- Job: insulating body of a 36 kV indoor bracket. It joins one live and two earthed threaded brass inserts.
- Datum: the face of the flat steel frame, 40 mm wide across the XY plane, midway between its bolts. X follows the bolt line, Y points away from the frame.
- Earthed inserts: X = ±40, faces at Y = 0, 27 mm long; 24 mm collar, 20 mm head.
- Live insert: X = -206, face at Y = 338.9, pointing away from the frame, 26 mm long; 22 mm collar, 14 mm head. A 40 mm wide bar at 90 °C crosses it, square to X and Y, and must touch brass only.
- Failing load at the live insert: 4 kN along X both ways and towards the frame. Hand push across the XY plane: 250 N.
- Creepage at least 350 mm, in clean, dry air.
- Room: 320 mm along X, 45 mm across the plane. Mass: 1.8 kg at most.
- 3,000 a year.

The body must insulate without voids and carry bending mostly in one plane. Silica-filled epoxy, gelled under pressure round the inserts, does both.

A solid 40 mm thick L would weigh about 4 kg, so an 8 mm web carries the shear and ribs carry the bending. An 8 mm flange stiffens the arm. A 14 mm diagonal and an 11 mm outer rib take the moment to the foot as a pull and a push, 94 mm apart: 4,000 x 309 / 94 = 13 kN each. Ribs on both faces keep shrinkage from bowing the web.

The foot tapers into a flat seat, 34 mm high, that bears on the frame beyond the 24 mm collars. At the tip, the pad lies 0.5 mm below the brass, so the bar never rests on resin. A domed boss covers the live head with 8.5 mm.

Ribs have 2 degrees of draft for a mould that opens across the web. Slides form pad and seat flat.

The part in build123d (millimetres):

```python
"""Body. The origin is at the live end: the brief's datum lies at (229, 338, 20) here, and Y points towards the frame."""

from collections import namedtuple
from math import cos, radians, tan
from build123d import *

ARM, LEG, HEIGHT = 290, 324, 40
MID = HEIGHT / 2  # the ribs stand alike on both sides of the web
WEB, LEG_WIDTH = 8, 130  # the web's thickness
PARTING, DRAFT, SEAM = MID - WEB / 2, 2, 0.3
TIP_DEPTH, TAPER = 28, 26  # the web's depth at the tip, and the angle at which it grows
INNER_R, WEB_R = 40, 5
FLANGE, FOOT = 8, 16  # the walls along the arm and across the wide end
ELBOW_X, ELBOW_R, CROOK_R = 293, 7, 6  # where flange and diagonal meet, and the radii outside and inside
DIAGONAL, SLANT = 14, 18
RIB, RIB_HEIGHT, LEDGE = 11, 26, 5  # the low rib along the leg, and the web outside it
POCKET_R, SHELF_R = 11, 16  # the pocket's corners at the diagonal, and between foot and low rib
EDGE_R, ROOT_R, END_R = 2, 2.5, 3  # crests, roots and ends of the ribs
MARGIN = 5  # run-out of the root blends
PAD_WIDTH, PAD_DEPTH, PAD_RISE, PAD_R = 46, 5, 0.4, 1.5
BOSS_D, BOSS_ROOT_R = 31, 1.5  # behind the pad
FOOT_STEP = 0.5  # the foot ends just past the low rib, so that their blend runs all round
SEAT_WIDTH, SEAT_HEIGHT = 122, 34  # the flat seat that bears on the frame
SEAT_RISE, SEAT_BEVEL = 14, 12  # how far it lies behind the foot, and the angle at which that tapers into it
SEAT_INNER_R, SEAT_OUTER_R = 7, 16  # its corners at the diagonal and at the low rib
SEAT_X, BOLT_SPACING = 229, 80  # its middle, and the bolts to each side of it
Insert = namedtuple("Insert", "thread pitch thread_depth drill_depth knurled corners")
TIP_INSERT = Insert(thread=8, pitch=1.25, thread_depth=16, drill_depth=20, knurled=2, corners=[
    (22, 0, 1), (22, 1.5, 1),  # collar, with a round rim because it is live
    (11.5, 8, 5), (11.5, 15.5, 4),  # waist, where collar and head screen the knurl
    (14, 17.5, 4), (14, 26, 7)])  # domed head
FOOT_INSERT = Insert(thread=10, pitch=1.5, thread_depth=18, drill_depth=22.5, knurled=4, corners=[
    (24, 0, 0), (24, 3, 1),  # collar, flush with the seat
    (15, 3, 1.2), (15, 7, 1.2), (20, 7, 0.8), (20, 12.5, 0.8),  # waist and knurled ring
    (15, 12.5, 1.2), (15, 16.5, 1.2), (20, 16.5, 0.8), (20, 27, 9.5)])  # second waist and domed head
PROUD = 0.5  # the tip insert's face stands clear of the pad, so that the hot conductor is clamped on metal only
WEB_X, RIB_X, FOOT_Y, SEAT_Y = ARM - LEG_WIDTH, ARM - LEDGE, LEG - FOOT, LEG + SEAT_RISE
FOOT_X = RIB_X + FOOT_STEP
SEAT = Plane((SEAT_X, SEAT_Y, MID), x_dir=(1, 0, 0), z_dir=(0, 1, 0))
TIP_PLACE = Location((PAD_WIDTH / 2, -PAD_RISE - PROUD, MID), (90, 0, 0))
FOOT_PLACES = [SEAT.location * Pos(side * BOLT_SPACING / 2, 0) for side in (-1, 1)]


def slope(angle):
    return tan(radians(angle))


def diagonal(y, inward=0):
    """The point at y on the diagonal rib's outer face, or so far in from that face."""
    return ELBOW_X - y * slope(SLANT) - inward / cos(radians(SLANT)), y


def crossing(x):
    """The point at x on the diagonal rib's outer face."""
    return x, (ELBOW_X - x) / slope(SLANT)


def rounded(*corners):
    """A face from its corners, anticlockwise: (x, y) if sharp, (x, y, radius) if round."""
    with BuildSketch(mode=Mode.PRIVATE) as outline:
        Polygon(*[corner[:2] for corner in corners], align=None)
        for x, y, *radius in corners:
            if any(radius):
                fillet(outline.vertices().sort_by_distance((x, y))[0], *radius)
    return outline.face()


def drafted(outline, *levels):
    """The outline drawn from the parting line to each level, with draft and a rounded crest."""
    parting = Plane.XY.offset(PARTING)
    with BuildPart(mode=Mode.PRIVATE) as rib:
        for z in levels:
            with BuildPart() as half:
                extrude(parting * outline, amount=z - PARTING)
                draft(half.faces().filter_by(Plane.XY, reverse=True), parting, DRAFT if z > PARTING else -DRAFT)
                fillet(half.edges().group_by(Axis.Z, reverse=z > PARTING)[0], EDGE_R)
    return rib.part


def insert_profile(size):
    """Half the outside of an insert."""
    corners = [(d / 2, -depth, radius) for d, depth, radius in reversed(size.corners)]
    with BuildSketch(mode=Mode.PRIVATE) as profile:
        add(rounded((-MARGIN, 0), (-MARGIN, corners[0][1]), *corners))
        split(bisect_by=Plane.YZ)
    return profile.face()


def insert_blank(size):
    """An insert before it is drilled, which is also the room that it takes in the resin."""
    with BuildPart(mode=Mode.PRIVATE) as blank:
        with BuildSketch(Plane.XZ):
            add(insert_profile(size))
        revolve(axis=Axis.Z)
    return blank.part


front = [(0, END_R), (END_R, 0), (ELBOW_X, 0, ELBOW_R)]
back = SEAT_Y + MARGIN
with BuildPart() as body:
    # Flange, diagonal and foot
    high_ribs = rounded(*front, (*diagonal(FOOT_Y), POCKET_R), (FOOT_X, FOOT_Y, END_R), (FOOT_X, back, END_R),
                        (*diagonal(back, DIAGONAL), END_R), (*diagonal(FLANGE, DIAGONAL), CROOK_R), (0, FLANGE, END_R))
    add(drafted(high_ribs, 0, HEIGHT))

    # Low rib round the pocket
    low_rib = rounded(diagonal(DIAGONAL, RIB), (RIB_X, DIAGONAL), (RIB_X, LEG), diagonal(LEG, RIB))
    pocket = rounded((*crossing(RIB_X - RIB), POCKET_R), (RIB_X - RIB, FOOT_Y, SHELF_R), (*diagonal(FOOT_Y), POCKET_R))
    add(drafted(low_rib - pocket, MID - RIB_HEIGHT / 2, MID + RIB_HEIGHT / 2))
    shelf_roots = body.edges(Select.NEW).filter_by(GeomType.LINE).filter_by(Plane.XY)

    # Web; all roots are blended on both sides, then it is cut back flush with the flange and runs out into the foot
    free_edge = [(WEB_X, back + MARGIN), (WEB_X, TIP_DEPTH + WEB_X * slope(TAPER), INNER_R),
                 (0, TIP_DEPTH, WEB_R), (0, FLANGE + MARGIN + END_R, END_R)]
    web = rounded((-MARGIN, -MARGIN), diagonal(-MARGIN, -MARGIN), (ARM, crossing(RIB_X)[1]), (ARM, back + MARGIN),
                  *free_edge, (-MARGIN, FLANGE))
    add(drafted(web, PARTING + WEB))
    floors = body.faces().filter_by(Plane.XY).filter_by_position(Axis.Z, MID - WEB, MID + WEB).sort_by(SortBy.AREA)
    pocket_roots = floors[:2].edges()
    outer_roots = [edge for floor in floors[2:] for edge in floor.inner_wires().edges()]
    fillet(pocket_roots + outer_roots, ROOT_R)
    fillet(shelf_roots, EDGE_R)
    outline = rounded(*front, crossing(ARM), (ARM, LEG, INNER_R), (RIB_X, back), diagonal(back, DIAGONAL),
                      (*diagonal(LEG, DIAGONAL), WEB_R), (WEB_X, LEG, WEB_R), (WEB_X, FOOT_Y), (0, FOOT_Y))
    add(drafted(outline, -END_R, HEIGHT + END_R), mode=Mode.INTERSECT)

    # Mounting seat: a slide forms it flat, without draft, and the foot tapers into it without a step
    with BuildPart(mode=Mode.SUBTRACT):
        with BuildSketch(SEAT):
            Rectangle(SEAT_WIDTH + MARGIN, HEIGHT + MARGIN)
        extrude(amount=SEAT_RISE + FOOT, both=True)
        with BuildSketch(SEAT) as seat:
            Rectangle(SEAT_WIDTH, SEAT_HEIGHT)
            fillet(seat.vertices().group_by(Axis.X)[0], SEAT_INNER_R)
            fillet(seat.vertices().group_by(Axis.X)[-1], SEAT_OUTER_R)
        extrude(amount=-SEAT_RISE - FOOT, taper=-SEAT_BEVEL, mode=Mode.SUBTRACT)

    # Domed boss: an even cover of resin over the live insert
    head_d, length, _ = TIP_INSERT.corners[-1]
    with BuildSketch(Plane.XY.offset(MID)):
        with Locations((PAD_WIDTH / 2, TIP_PLACE.position.Y)):
            SlotCenterToCenter(2 * length - head_d, BOSS_D, rotation=90)
        with Locations((PAD_WIDTH / 2, FLANGE / 2)):
            Rectangle(BOSS_D, BOSS_D, align=Align.MIN, mode=Mode.INTERSECT)
    revolve(axis=Axis(TIP_PLACE))
    fillet(body.edges(Select.NEW), BOSS_ROOT_R)

    # Flat pad round the tip insert
    with BuildPart() as pad:
        with BuildSketch(Plane.XZ.offset(PAD_RISE)):
            add(rounded((PAD_WIDTH, 0), (PAD_WIDTH, HEIGHT), ((HEIGHT - PARTING) * slope(DRAFT), HEIGHT, EDGE_R),
                        (0, PARTING), (PARTING * slope(DRAFT), 0, EDGE_R)))
        extrude(amount=-PAD_DEPTH)
        fillet(pad.edges().group_by(Axis.Y)[0].sort_by(Axis.X)[:-1], PAD_R)

    # Mould seam along the flange
    with BuildSketch(Plane.YZ.offset(PAD_WIDTH)):
        with Locations((SEAM, PARTING)):
            RegularPolygon(2 * SEAM, 4)
    extrude(amount=ARM - ELBOW_R - PAD_WIDTH)

    # Room of the cast-in inserts
    add(TIP_PLACE * insert_blank(TIP_INSERT), mode=Mode.SUBTRACT)
    with Locations(*FOOT_PLACES):
        add(insert_blank(FOOT_INSERT), mode=Mode.SUBTRACT)

result = body.part
```
